- Job: turn the pull of a tension spring into a closing torque on the shaft of an instrument's door.
- Datum: the shaft's axis, and the flange face of the shaft's plain bush. Distances run outward from that face.
- Shaft: 10 mm, plain here. The lever's angle on it is set at assembly, and it mustn't slip afterwards.
- Spring: acts 45 mm from the axis, in a plane 26 mm out, with up to 110 N. It hooks on a bought post with a groove about 12 mm above its foot and an M4 stud 6 mm long.
- Inductive sensor: its face is 4.5 mm out, 32 mm from the axis, range 3 mm. It must see the lever pass as the door reaches its open end.
- A coupling on the same shaft begins 21 mm out.
- Swing: 76°, indoors, dry.
- Quantity: 150 a year.

The inductive sensor decides the material: mild steel, milled from flat bar and zinc plated.

The hub is 24 mm across and 14 mm long, which fits before the coupling. The torque is at most 110 x 0.045 = 5.0 N m. A 4 mm spring pin through hub and shaft carries it, and its hole is drilled through both at the chosen angle.

The arm is 14 mm wide and 8.5 mm thick, enough for the post's 6 mm stud. It is flush with the hub's outer end, so its back stands 5.5 mm above the hub's inner end. With 0.3 mm of play at the bush, it passes 1.3 mm over the sensor. In its own plane the arm bends with 110 x 33 / (8.5 x 14² / 6) = 13 MPa at the hub's edge, and the post's offset adds less than that, so stiffness and thread length set the section, not strength.

CAD program (FreeCAD, mm):

```python
"""Door lever. Its z axis is the shaft's and points outward; z = 0 is the hub's inner end, 0.3 out from the bush's flange face."""

from math import sqrt
import FreeCAD as App
import Part
from FreeCAD import Vector

PIVOT_D = 10
LEVER_R, LEVER_HUB, LEVER_BLADE = 45, (24, 14), (14, 8.5)
CROSS_PIN, CROSS_PIN_X = 4, 7  # through the lever's hub and the shaft: diameter, and height above the hub's inner end
PLATE = 10
UP = Vector(0, 0, 1)
DOWN = Vector(0, 0, -1)
REAR = Vector(0, 1, 0)
LEAD_IN = 0.4  # at the mouth of every reamed or bored hole


def studs(places, d):
    """Tapped holes for the studs of spring posts."""
    return [Part.makeCylinder(d / 2, PLATE, p, DOWN) for p in places]


def cross_hole(length):
    """A drilled hole, H12, that a slotted spring pin grips."""
    return Part.makeCylinder((CROSS_PIN + 0.05) / 2, length, Vector(0, -length / 2, CROSS_PIN_X), REAR)


def make_blade(fillet):
    (hub, high), (blade, thick) = LEVER_HUB, LEVER_BLADE
    r = blade / 2

    # fillet between the hub and the blade's side
    centre = Vector(sqrt((hub / 2 + fillet) ** 2 - (r + fillet) ** 2), r + fillet, 0)
    on_hub = centre * (hub / 2 / (hub / 2 + fillet))
    on_side = Vector(centre.x, r, 0)
    towards = on_hub + on_side - centre * 2
    middle = centre + towards * (fillet / towards.Length)

    def opposite(p):
        return Vector(p.x, -p.y, p.z)

    tip = Vector(LEVER_R, r, 0)
    outline = Part.Wire([
        Part.Arc(on_hub, middle, on_side).toShape(),
        Part.LineSegment(on_side, tip).toShape(),
        Part.Arc(tip, Vector(LEVER_R + r, 0, 0), opposite(tip)).toShape(),
        Part.LineSegment(opposite(tip), opposite(on_side)).toShape(),
        Part.Arc(opposite(on_side), opposite(middle), opposite(on_hub)).toShape(),
        Part.LineSegment(opposite(on_hub), on_hub).toShape(),  # inside the hub
    ])
    return Part.Face(outline).extrude(UP * thick).translated(UP * (high - thick))


def make_door_lever():
    hub, high = LEVER_HUB
    lever = Part.makeCylinder(hub / 2, high).fuse(make_blade(5)).removeSplitter()
    lever = lever.cut(Part.makeCylinder(PIVOT_D / 2, high))
    lever = lever.cut(Part.makeCone(PIVOT_D / 2 + LEAD_IN, PIVOT_D / 2, LEAD_IN))
    lever = lever.cut(cross_hole(hub + 2))
    for stud in studs([Vector(LEVER_R, 0, high)], 4):
        lever = lever.cut(stud)
    return lever


result = make_door_lever()
Part.show(result)
```
